- Closes the drive end of a 160 × 92 mm linear module and carries its gearbox.
- Datum: the module's end face and the screw axis, central in the width and 46 mm from the back.
- Module end: M5 threads 72 mm either side, 2 mm below and 16 mm above the axis; 5 mm dowels 60 mm either side, 8 mm below it, 4 mm proud.
- Gearbox: 40 mm pilot, 3 mm long; four M5 threads on a 52 mm circle at 45°.
- Covers to hold, 10 mm in from the end face, undersides 43.7 mm above the axis: a face strip with M3 screws at ±27 mm and side covers with M4 at ±58 mm.
- A 39 mm coupling turns inside. Its clamp screw, 13.5 mm in and 14 mm off axis, must be reached from above.
- Load: 3 kg of gearbox and motor about 100 mm out; 10.9 N m peak reaction.
- 30 a year.

One part has to centre the gearbox on the screw and also hold the ends of three covers. I mill it from 6061 as an 8 mm plate with a ledge on its inner side, so no separate cover bracket is needed.

The pilot bore is 40.02 mm, and slip-fit holes for the two dowels tie it to the screw's line. The overhung drive adds only about 3 N m of bending, so 8 mm is enough. It also leaves 3 mm under the M5 heads, which sit in 5 mm counterbores.

The ledge is 20 mm long, 132 wide and 12.7 thick, tapped for the M3 and M4 cover screws. Its underside is 31 mm above the axis, well clear of the coupling's 19.5 mm radius. An 8 mm hole through it lets a key reach the coupling's clamp screw.

The model, in build123d:

```python
"""X drive plate. x runs into the module from its end face, y across from the screw axis, and z up from the module's back, so the axis lies at z = 46."""

import math
from collections import namedtuple
from build123d import *

PITCH = {3: 0.5, 4: 0.7, 5: 0.8, 6: 1.0, 8: 1.25, 12: 1.75}
TAP_DRILL = {3: 2.5, 4: 3.3, 5: 4.2, 6: 5.0, 8: 6.8, 12: 10.2}
CLEARANCE = {3: 3.4, 4: 4.5, 5: 5.5, 6: 6.6, 8: 9.0, 12: 13.5}
COUNTERBORE = {4: 7.5, 5: 9.5, 6: 11.0, 8: 18.0, 12: 20.0}
SUNK_HEAD = 6.72  # ISO 10642 M3
RECESS = 6.5
LEAD_IN, DRILL_POINT = 0.5, 140
FITTED_PLAY = 0.2  # round a bolt that works in shear
DOWEL = 5
DOWEL_SLIP = 5.03
REAM_UNDER = 0.2
SHORT_DOWEL = 12
END_DOWEL_DEPTH = 8
PX = (1, 0, 0)
NX = (-1, 0, 0)
NZ = (0, 0, -1)
Holes = namedtuple("Holes", "kind size points way depth blind recess", defaults=(False, RECESS))


def grid(xs, ys, zs):
    xs, ys, zs = ([v] if isinstance(v, (int, float)) else v for v in (xs, ys, zs))
    return [(x, y, z) for x in xs for y in ys for z in zs]


def pair(half, about=0):
    return [about - half, about + half]


def on_circle(diameter, angles):
    return [(diameter / 2 * math.cos(math.radians(a)), diameter / 2 * math.sin(math.radians(a))) for a in angles]


WIDTH, DEPTH, SCREW_Z = 160, 92, 46
PORT_Y, PORT_ZS = 72, (44, 62)
END_DOWEL_Y, END_DOWEL_Z = 60, 38
COVER_WALL = 2.3
COVER_SCREW_Y = 58
STRIP_SCREW_Y = 27
END_T, END_R = 8, 3
LEDGE_LENGTH, LEDGE_HALF, LEDGE_LOW, LEDGE_TOP = 20, 66, 77, DEPTH - COVER_WALL
END_SCREW_X = LEDGE_LENGTH / 2
COUPLING_X = 6.5
COUPLING_SCREW = (7, 14, 4)
GEAR_PILOT, GEAR_BOLTS = 40, on_circle(52, (45, 135, 225, 315))
HIGH = (Align.CENTER, Align.CENTER, Align.MAX)


def facing(point, way):
    """A place at point whose -z is the given way."""
    return Plane(point, z_dir=-Vector(way)).location


def block(xs, ys, zs, mode=Mode.ADD):
    with Locations(tuple(sum(v) / 2 for v in (xs, ys, zs))):
        Box(*(abs(v[1] - v[0]) for v in (xs, ys, zs)), mode=mode)


def seat(point, way, d, depth):
    """A bored seat with its lead-in."""
    with Locations(facing(point, way)):
        Cylinder(d / 2, depth, align=HIGH, mode=Mode.SUBTRACT)
        Cone(d / 2, d / 2 + LEAD_IN, LEAD_IN, align=HIGH, mode=Mode.SUBTRACT)


def diameter(h):
    return CLEARANCE[h.size] if h.kind in ("clear", "counterbore", "countersink") else h.size + FITTED_PLAY * (h.kind == "fitted")


def drill(*sets):
    for h in sets:
        with Locations(*(facing(p, h.way) for p in h.points)):
            d = diameter(h)
            Cylinder(d / 2, h.depth, align=HIGH, mode=Mode.SUBTRACT)
            if h.kind == "tap" and h.blind:
                Cylinder(TAP_DRILL[h.size] / 2, h.depth + 3 * PITCH[h.size], align=HIGH, mode=Mode.SUBTRACT)
            if h.kind in ("plain", "ream") and h.blind:
                r, deep = ((d - REAM_UNDER) / 2, h.depth + 1) if h.kind == "ream" else (d / 2, h.depth)
                Cylinder(r, deep, align=HIGH, mode=Mode.SUBTRACT)
                with Locations((0, 0, -deep)):
                    Cone(0, r, r / math.tan(math.radians(DRILL_POINT / 2)), align=HIGH, mode=Mode.SUBTRACT)
            if h.kind in ("counterbore", "fitted"):
                Cylinder(COUNTERBORE[h.size] / 2, h.recess, align=HIGH, mode=Mode.SUBTRACT)
            if h.kind == "countersink":
                Cone(d / 2, SUNK_HEAD / 2, (SUNK_HEAD - d) / 2, align=HIGH, mode=Mode.SUBTRACT)


def rounded(length, width, r, at=(0, 0)):
    with BuildSketch() as sketch:
        with Locations(at):
            RectangleRounded(length, width, r)
    return sketch.sketch


END_DOWELS = Holes("ream", DOWEL, grid(0, pair(END_DOWEL_Y), END_DOWEL_Z), PX, END_DOWEL_DEPTH, True)
END_SCREWS = Holes("counterbore", 5, grid(-END_T, pair(PORT_Y), PORT_ZS), PX, END_T, recess=5)
END_HOLES = [END_SCREWS,
             Holes("tap", 4, grid(END_SCREW_X, pair(COVER_SCREW_Y), LEDGE_TOP), NZ, LEDGE_TOP - LEDGE_LOW),
             Holes("tap", 3, grid(END_SCREW_X, pair(STRIP_SCREW_Y), LEDGE_TOP), NZ, LEDGE_TOP - LEDGE_LOW)]
KEY_HOLE = Holes("plain", 8, [(COUPLING_X + COUPLING_SCREW[0], COUPLING_SCREW[1], LEDGE_TOP)], NZ, LEDGE_TOP - LEDGE_LOW)
GEARBOX_SCREWS = Holes("clear", 5, [(0, y, SCREW_Z + z) for y, z in GEAR_BOLTS], NX, END_T)
DRIVE_DOWELS = END_DOWELS._replace(size=DOWEL_SLIP, way=NX, depth=SHORT_DOWEL - END_DOWEL_DEPTH + 0.5)
X_DRIVE_HOLES = [*END_HOLES, KEY_HOLE, DRIVE_DOWELS, GEARBOX_SCREWS]
PILOT_PLAY = 0.02  # H7 on the unit's pilot


def end_outline():
    return Plane.YZ.offset(-END_T) * rounded(WIDTH, DEPTH, END_R, (0, DEPTH / 2))


holes = X_DRIVE_HOLES
pilot = GEAR_PILOT

with BuildPart() as plate:
    extrude(end_outline(), END_T)
    block((0, LEDGE_LENGTH), pair(LEDGE_HALF), (LEDGE_LOW, LEDGE_TOP))
    if pilot:
        seat((-END_T, 0, SCREW_Z), PX, pilot + PILOT_PLAY, END_T)
    drill(*holes)

result = plate.part
```
